The cross beam of a plate reader's stage rides on two rail carriages and carries the cross axis. Positions in mm from the midpoint between the carriages: x right, y back.
- Carriages at (±110, 0): M3 threads, 3.5 deep, in 20 mm squares.
- Cross rail on top: 12 wide, 250 long, centre (23, -10), M3 every 25 mm.
- A stop block beyond each end of that rail: M3 at (-109, -18) and (-109, -2), and at (155, -18) and (155, -2).
- Cross motor, size 14, at (-155, 20), hole square 26. Its belt's idler at (170, 20) must shift to tighten the belt.
- The lengthwise belt's clamp hangs below on M3 screws at (-58.2, 20) and (-45.7, 20). The cross belt's clamp sweeps 2 mm above the beam there.
- Cable holder: M3 at (-159, -19) and (-159, -7).
- Transport screw M4 at (143, 20).
- The beam's edges meet stop blocks that stand 324 apart; travel is 259.
- Room: x = -178 to 198.
- Carrier and plate (6 N) overhang forward.
- 200 a year.

Two seats set the quality of this part: the carriages below and the rail on top. Both faces of the 6061 plate are therefore milled, and it is then anodised black.

Travel fixes the depth: 324 - 259 = 65 mm. The length is 356 mm, from the motor at one end to the idler at the other.

The rail runs right over some of the carriage screws, and the cross belt's clamp passes 2 mm above the beam at those of the lower clamp. All these heads are sunk 5 mm, which puts a 3 mm head 2 mm below the surface.

A thickness of 8 mm leaves 3 mm under the sunk heads and gives the rail's screws enough thread. With 6 N midway between the carriages it sags 6 x 220³ / (48 x 69000 x 2773) = 0.007 mm; the overhang adds some twist.

The idler's screw sits in a 9 mm slot, so it can move 6 mm to tighten the belt.

The model, in FreeCAD:

```python
"""Beam. The midpoint between the carriages is at x = 0, y = 30 here, and the beam's underside at z = 193."""

import FreeCAD as App
import Part
from FreeCAD import Vector


def grid(x, y, dx, dy):
    return sorted({(x + i * dx / 2, y + j * dy / 2) for i in (-1, 1) for j in (-1, 1)})


DECK_TOP = 180
LOCK = (143, 50)
RAIL_H = 13
RAIL_PITCH = 25
BEAM_T = 8
BEAM_LOW = DECK_TOP + RAIL_H
BEAM_TOP = BEAM_LOW + BEAM_T
Y_CARS = grid(0, 30, 220, 0)
X_RAIL, X_RAIL_L, X_RANGE = (23, 20), 250, (-79, 125)
BEAM_FRONT = 5
BEAM_BACK = 70
NECK = 25
STOP_T = 10
BELT_SPAN = 325
BELT_IN = 6.11
BELT_OUT = 7.49
BELT_RUN = (BELT_IN + BELT_OUT) / 2
Y_MOTOR = (-60, 140)
X_MOTOR = (-155, 50)
X_IDLER = (X_MOTOR[0] + BELT_SPAN, X_MOTOR[1])
CLAMP_BOLTS = [(0, -5), (0, 7.5)]
POST_BOLTS = [(-159, 11), (-159, 23)]
CLEAR = {3: 3.4, 4: 4.5, 5: 5.5, 6: 6.6, 8: 8.4}


def slab(x0, x1, y0, y1, z0, z1, r):
    """A block between limits, its upright edges rounded by r."""
    block = Part.makeBox(x1 - x0, y1 - y0, z1 - z0, Vector(x0, y0, z0))
    upright = [e for e in block.Edges if e.BoundBox.ZLength > (z1 - z0) / 2]
    return block.makeFillet(r, upright)


def slot(x, y, z, length, width, height):
    """An upright slot along x, centred on x, y."""
    r = width / 2
    a = length / 2 - r
    p1, p2 = Vector(x - a, y - r, z), Vector(x + a, y - r, z)
    p3, p4 = Vector(x + a, y + r, z), Vector(x - a, y + r, z)
    outline = Part.Wire([
        Part.LineSegment(p1, p2).toShape(),
        Part.Arc(p2, Vector(x + a + r, y, z), p3).toShape(),
        Part.LineSegment(p3, p4).toShape(),
        Part.Arc(p4, Vector(x - a - r, y, z), p1).toShape(),
    ])
    return Part.Face(outline).extrude(Vector(0, 0, height))


def rods(points, d, length):
    """Cylinders that run down from the top of the beam at each point."""
    return [Part.makeCylinder(d / 2, length, Vector(x, y, BEAM_TOP - length)) for x, y in points]


def rail_holes(length):
    count = (length - 10) // RAIL_PITCH + 1
    return [((k - (count - 1) / 2) * RAIL_PITCH, 0) for k in range(count)]


def spread(places, points):
    """The same points on each of several places."""
    return [(px + x, py + y) for px, py in places for x, y in points]


X_STOPS = [(X_RANGE[0] - NECK - STOP_T / 2, X_RAIL[1]), (X_RANGE[1] + NECK + STOP_T / 2, X_RAIL[1])]
STOP_BOLTS, CAR_BOLTS = grid(0, 0, 0, 16), grid(0, 0, 20, 20)
Y_CLAMP = (Y_MOTOR[0] + BELT_RUN, 50)

beam = slab(-174, 182, BEAM_FRONT, BEAM_BACK, BEAM_LOW, BEAM_TOP, 3)
beam = beam.cut(slot(*X_IDLER, BEAM_LOW, 9, CLEAR[3], BEAM_T))

# the clamp is turned by -90 degrees, so its bolts lie along x
sunk = spread(Y_CARS, CAR_BOLTS) + spread([Y_CLAMP], [(y, -x) for x, y in CLAMP_BOLTS])
beam = beam.cut(rods(sunk, 6.5, 5))
beam = beam.cut(rods(sunk + grid(*X_MOTOR, 26, 26), CLEAR[3], BEAM_T))
beam = beam.cut(rods([LOCK], CLEAR[4], BEAM_T))
beam = beam.cut(rods(spread([X_RAIL], rail_holes(X_RAIL_L)) + spread(X_STOPS, STOP_BOLTS) + POST_BOLTS, 3, BEAM_T))

result = beam.removeSplitter()
Part.show(result)
```
